The print carriage slides on a rod that also carries the wire drum on its free end. Measure along it from the outer face of the frame's left ear.

The frame's ears are 1 mm thick, at 0 to 1 and 239.1 to 240.1 mm, with 5.1 mm holes. Just inside them a rocking plate hangs on the rod, also with 5.1 mm holes. The carriage between has 5.2 mm bores and loads the rod with up to 3 N anywhere along its run. The drum, bored 5.2 mm, turns on the rod from 240.4 to 262.3 mm, and its wire pulls sideways with up to 12 N at 258 mm. The rod is pushed in from the left after the plate and carriage are in place, and the drum then goes on from the right. The rod must stay put and keep the drum on. Greased, indoors; 50,000 a year.

The holes call for a 5 mm rod, and sag confirms it, since the head's position follows the rod. With 3 N in the middle of 239 mm, a 5 mm steel rod bends 0.14 mm. A 3 mm rod would bend (5/3)⁴ = 7.7 times as far, over 1 mm. The overhung drum is no problem: 12 N × 17.9 mm gives 18 MPa at the ear.

Everything threads on from the ends, so the rod has one diameter throughout and no shoulders. Two grooves, 4 mm across and 0.75 mm wide, take E-rings: one outside the left ear, one 0.1 mm beyond the drum. Together they hold rod and drum endways. The rod is 267 mm long, which leaves solid metal outside both grooves.

I turn it from free-cutting steel bar and nickel-plate it against rust. Chamfers of 0.3 mm lead it through the row of holes.

The model, in OpenSCAD:

```openscad
// Guide rod, along z from left to right. The outer face of the frame's left ear is at z = -131.3.

$fn = 96;

SHAFT = 5;
ROD_ENDS = [-134, 133];
ROD_CLIPS = [-132.15, 131.1];

groove = 4;   // DIN 6799: groove
thick = 0.7;  // DIN 6799: thickness

chamfer = 0.3;

module bar() {
    r = SHAFT / 2;
    rotate_extrude()
        polygon([
            [0, ROD_ENDS[0]],
            [r - chamfer, ROD_ENDS[0]],
            [r, ROD_ENDS[0] + chamfer],
            [r, ROD_ENDS[1] - chamfer],
            [r - chamfer, ROD_ENDS[1]],
            [0, ROD_ENDS[1]]
        ]);
}

module ring() {
    rotate_extrude()
        translate([groove / 2, 0])
            square([SHAFT - groove / 2, thick + 0.05]);
}

difference() {
    bar();
    for (z = ROD_CLIPS)
        translate([0, 0, z])
            ring();
}
```
